- Couples two hollow shafts, end to end, where a robot's wrist joins its forearm. The wrist must pull off without tools reaching this coupling.
- Both shaft ends carry the same external involute spline: module 0.8, 28 teeth, 24 mm over the tips, 14 mm long. The ends stand 1.5 mm apart.
- Behind the rear shaft's spline lies a 10 mm groove, then a shoulder of 24.8 mm.
- The gap varies by some tenths of a millimetre with temperature.
- Torque: 18 N m at the peak, in both directions, at about 2,170 rpm.
- Room: a bore of 88 mm round the shafts.
- Quantity: 200 a year.

A plain sleeve with one spline right through does the whole job, and a single broach pass cuts it. Its length is the sum of what it covers: 10 mm of groove, 14 of spline, 1.5 of gap and 14 of spline, or 39.5 mm. It can then rest against the rear shaft's shoulder and still cover both splines, less the chamfer at its front mouth. Retaining compound on the rear spline keeps it there when the wrist is pulled off; the front spline stays dry of it and slides.

The teeth carry little. At the peak, 18 N m at 11.2 mm radius is 1,600 N, spread over 28 flanks of 14 × 1.28 mm, or 3 MPa. Small play lets the wrist slide on and the gap change with warming.

The outside is 30 mm, which leaves 2.9 mm of wall over the tooth spaces. The room would allow far more, but extra diameter only adds spinning mass. Deep chamfers open both mouths to 24.4 mm, wider than the shaft's tips, so that the splines find their way in blind. The blank is turned from 42CrMo4, for wear.

The part in FreeCAD (millimetres):

```python
"""J5 spline sleeve."""

import math
import FreeCAD as App
import Part
from FreeCAD import Vector

BACKLASH = 0.1


def polar(r, angle):
    return Vector(r * math.cos(math.radians(angle)), r * math.sin(math.radians(angle)), 0)


def half_tooth(module, teeth, r):
    """Half the angle that an involute tooth fills at radius r."""
    pressure = math.radians(20)
    roll = math.acos(min(1, module * teeth / 2 * math.cos(pressure) / r))
    return math.degrees((math.pi / 2 - BACKLASH / module) / teeth + math.tan(pressure) - pressure - math.tan(roll) + roll)


MODULE, TEETH, TIP, SLEEVE = 0.8, 28, 24, 30
SPLINE_L, HOB_RUN_OUT, SPLINE_FLOAT, SPLINE_PLAY = 14, 10, 1.5, 0.02
SLEEVE_L = 2 * SPLINE_L + SPLINE_FLOAT + HOB_RUN_OUT


def spline_bore(module, teeth):
    radii = [module * (teeth / 2 + h) for h in (-0.6, 0, 0.6, 1.15)]
    flank = [(r, half_tooth(module, teeth, r) + math.degrees(SPLINE_PLAY / r)) for r in radii]
    return [polar(r, a + k * 360 / teeth) for k in range(teeth) for r, a in [(r, -a) for r, a in flank] + flank[::-1]]


mouth, bore = TIP + 0.4, MODULE * (TEETH - 1.4)
lead_in = (mouth - bore) / 2

sleeve = Part.makeCylinder(SLEEVE / 2, SLEEVE_L)
rims = [e for e in sleeve.Edges if isinstance(e.Curve, Part.Circle)]
sleeve = sleeve.makeChamfer(0.3, rims)

points = spline_bore(MODULE, TEETH)
spline = Part.Face(Part.makePolygon(points + points[:1])).extrude(Vector(0, 0, SLEEVE_L))
sleeve = sleeve.cut(spline)

sleeve = sleeve.cut(Part.makeCone(mouth / 2, bore / 2, lead_in))
sleeve = sleeve.cut(Part.makeCone(bore / 2, mouth / 2, lead_in, Vector(0, 0, SLEEVE_L - lead_in)))

result = sleeve
Part.show(result)
```
